At the tip of each drone arm this part joins the motor to a 30 mm tube and houses the speed controller, which it must also cool. From the point where the rotor's axis (z, up) crosses the tube's axis (x, outward), the tube ends at x = -38 with an M3 locating screw in its top at x = -54, and its leads need a 16 mm bushed hole at z = -5; the motor stands at z = 10 on a 25 mm pilot 1.5 mm deep and four M4 screws on a 32 mm circle at 45 degrees, with three 3.6 mm phase wires 6 mm apart at y = 25.5, and its 69 mm bell spins from z = 14 upward; the 62 mm controller board, notched at each lid screw by a 17 mm circle centred at 35 mm radius, hangs on three M3 screws at 26 mm radius (50, 180, 310 degrees), and a lid closes the underside at z = -18 with three M3 screws at 31 mm radius (0, 120, 240 degrees). Thrust is 60 N upward and torque 2 N m; 1,200 a year work outdoors and must come off with hand tools.

One piece has to grip, carry and cool, so I mill it from 6061, which conducts the controller's heat well. It takes three set-ups: the tube clamp on end, the controller's room from below and the deck from above.

The room is a 70 mm can with 3 mm walls, open at the bottom. Its 4 mm deck carries the motor, with countersinks below so that the screw heads stay clear of the board. Three bosses hold the board 2 mm under the roof, leaving space for a thermal pad. A 20 x 6 mm slot passes the phase wires and can be sealed round them.

The clamp is a 35 mm barrel bored 30.1 mm, and it holds 40 mm of tube. Thrust bends the joint with 60 x 78 = 4.7 N m at its mouth. A 1.5 mm slit on one side lets two M3 screws close it, and two shallow grooves leave a separate band at each screw. The M3 hole on top keeps the motor upright.

The part in CadQuery (millimetres):

```python
"""Motor mount."""

from math import cos, radians, sin
import cadquery as cq

CLEAR, TAP_DRILL = {3: 3.4, 4: 4.5}, {3: 2.5, 4: 3.3, 6: 5}  # clearance holes, tap drills
TUBE_SEAT = 30.1
CLOCK_AT = 16
CAN_D, CAN_Z0, CAN_Z1, CAN_WALL, CAN_DECK = 70, -18, 10, 3, 4
BARREL_D, BARREL_X0, BARREL_X1, TUBE_END = 35, -78, -36, -38
LUG_Y, LUG_H, PINCH_X, PINCH_Y, PINCH_SEAT = 25.5, 14, (-70, -55), 21, 4.5
SLIT_W, SLIT_R, SLIT_AT = 1.5, 20, (-51, 33)
BAND_GAP_X, BAND_GAP_W, BAND_GAP_DEPTH = (-62.5, -47.5), 4, 0.8  # two grooves leave a band round the clamp at each pinch screw
MOUNT_BLEND = 5.5
MOUNT_WAY_D, MOUNT_WAY_Z = 16, -5
PHASE_Y = 25.5
PHASE_SLOT = (20, 6)
LID_SCREW_R, LID_SCREW_ANGLES, LOBE_R = 31, (0, 120, 240), 3.5
ESC_SCREW_R = 26
ESC_SCREW_ANGLES = (50, 180, 310)
ESC_GAP = 2
ROOF_Z = CAN_Z1 - CAN_DECK
ESC_Z = ROOF_Z - ESC_GAP
BASE_PILOT_D = 25
BASE_PILOT_H = 1.5
MOTOR_PCD = 32


def polar(r, angle):
    return r * cos(radians(angle)), r * sin(radians(angle))


def ring_of(r, angles):
    return [polar(r, a) for a in angles]


MOTOR_SCREWS = ring_of(MOTOR_PCD / 2, range(45, 360, 90))
LID_SCREWS, ESC_SCREWS = ring_of(LID_SCREW_R, LID_SCREW_ANGLES), ring_of(ESC_SCREW_R, ESC_SCREW_ANGLES)


def tapped(d, depth, core):
    """A blind hole with its drill point: a thread of diameter d over depth and the tap drill beyond it."""
    r, deep = core / 2, depth + 2
    profile = [(0, 0), (d / 2, 0), (d / 2, depth), (r, depth), (r, deep), (0, deep + 0.6 * r)]
    return cq.Workplane("XZ").polyline(profile).close().revolve(360, (0, 0, 0), (0, 1, 0))


def barrel(x, length, inset=0):
    """The tube clamp along the arm: a round bar with the pinch lug on its left."""
    r, reach, half = BARREL_D / 2 - inset, LUG_Y - inset, LUG_H / 2 - inset
    lug = cq.Workplane("XY", origin=(x, 0, -half)).box(length, reach, 2 * half, centered=False)
    return (
        cq.Workplane("YZ", origin=(x, 0, 0))
        .circle(r)
        .extrude(length)
        .union(lug)
        .edges("|X and (not >Y)")
        .fillet(MOUNT_BLEND + inset)
        .edges("|X and >Y")
        .fillet(1.5 - inset)
    )


def can():
    right, left = BARREL_D / 2 + 0.5, LUG_Y + 0.5
    height = CAN_Z1 - CAN_Z0
    neck = cq.Workplane("XY", origin=(BARREL_X1, -right, CAN_Z0)).box(-BARREL_X1, right + left, height, centered=False)
    return (
        cq.Workplane("XY", origin=(0, 0, CAN_Z0))
        .circle(CAN_D / 2)
        .extrude(height)
        .union(neck)
        .edges("|Z and (not(<X or >X))")
        .fillet(MOUNT_BLEND)
    )


def can_pocket():
    """The speed controller's room, with a lobe for each lid screw."""
    return (
        cq.Sketch()
        .circle(CAN_D / 2 - CAN_WALL)
        .parray(LID_SCREW_R, 0, 360, len(LID_SCREW_ANGLES))
        .circle(LOBE_R, mode="s")
        .reset()
        .vertices()
        .fillet(4.5)
        .reset()
    )


def can_roof():
    """The room's roof, between the bosses that carry the board."""
    roof = can_pocket()
    for angle in ESC_SCREW_ANGLES:
        roof = roof.push([polar(ESC_SCREW_R + 5, angle)]).slot(10, 7, angle=angle, mode="s").reset()
    for x, y in [polar(CAN_D / 2 - CAN_WALL, a + s * 6.3) for a in ESC_SCREW_ANGLES for s in (1, -1)]:
        roof = roof.vertices(cq.selectors.NearestToPointSelector((x, y, 0))).fillet(3.2).reset()
    return roof


MOUNT_CENTRE_D, LID_TAP, MOTOR_CSK_D = 14, 8, 9

part = can().union(barrel(BARREL_X0, BARREL_X1 - BARREL_X0))

for x in BAND_GAP_X:
    x0 = x - BAND_GAP_W / 2
    waist = barrel(x0, BAND_GAP_W, BAND_GAP_DEPTH)
    part = part.cut(cq.Workplane("YZ", origin=(x0, 0, 0)).circle(2 * LUG_Y).extrude(BAND_GAP_W).cut(waist))

part = part.cut(cq.Workplane("XY", origin=(0, 0, CAN_Z0)).placeSketch(can_pocket()).extrude(ESC_Z - CAN_Z0))
part = part.cut(cq.Workplane("XY", origin=(0, 0, ESC_Z)).placeSketch(can_roof()).extrude(ESC_GAP))

bore = (
    cq.Workplane("XY")
    .polyline([
        (BARREL_X0, 0),
        (BARREL_X0, TUBE_SEAT / 2 + 0.5),
        (BARREL_X0 + 0.5, TUBE_SEAT / 2),
        (TUBE_END, TUBE_SEAT / 2),
        (TUBE_END, 0),
    ])
    .close()
    .revolve(360, (0, 0, 0), (1, 0, 0))
)
part = part.cut(bore)

tap = tapped(3, LID_TAP, TAP_DRILL[3])
for x, y in LID_SCREWS:
    part = part.cut(tap.translate((x, y, CAN_Z0)))

part = part.cut(
    cq.Workplane("YZ", origin=(TUBE_END + 4, 0, MOUNT_WAY_Z)).circle(MOUNT_WAY_D / 2).extrude(5, both=True)
)

deck = cq.Workplane("XY", origin=(0, 0, CAN_Z1))
part = (
    part.copyWorkplane(deck)
    .cboreHole(MOUNT_CENTRE_D, BASE_PILOT_D, BASE_PILOT_H + 0.2, CAN_DECK)
    .copyWorkplane(cq.Workplane("YX", origin=(0, 0, ROOF_Z)))
    .pushPoints(MOTOR_SCREWS)
    .cskHole(CLEAR[4], MOTOR_CSK_D, 90, CAN_DECK)
    .copyWorkplane(deck)
    .pushPoints(ESC_SCREWS)
    .circle(1.5)
    .cutBlind(ESC_Z - CAN_Z1)
    .copyWorkplane(deck)
    .pushPoints([(0, PHASE_Y)])
    .slot2D(*PHASE_SLOT)
    .cutBlind(ESC_Z - CAN_Z1)
)

slit = (
    cq.Workplane("XY")
    .pushPoints([(BARREL_X0, SLIT_AT[1])])
    .slot2D(2 * (SLIT_AT[0] - BARREL_X0) + 2 * SLIT_R, 2 * SLIT_R)
    .extrude(SLIT_W / 2, both=True)
)
part = part.cut(slit)

for z, d, depth in ((PINCH_SEAT, 6, BARREL_D), (0, CLEAR[3], PINCH_SEAT), (-LUG_H, 3, LUG_H)):
    part = part.cut(
        cq.Workplane("XY", origin=(0, 0, z)).pushPoints([(x, PINCH_Y) for x in PINCH_X]).circle(d / 2).extrude(depth)
    )

part = part.cut(cq.Workplane("XY", origin=(TUBE_END - CLOCK_AT, 0, 0)).circle(1.5).extrude(BARREL_D))

result = part
```
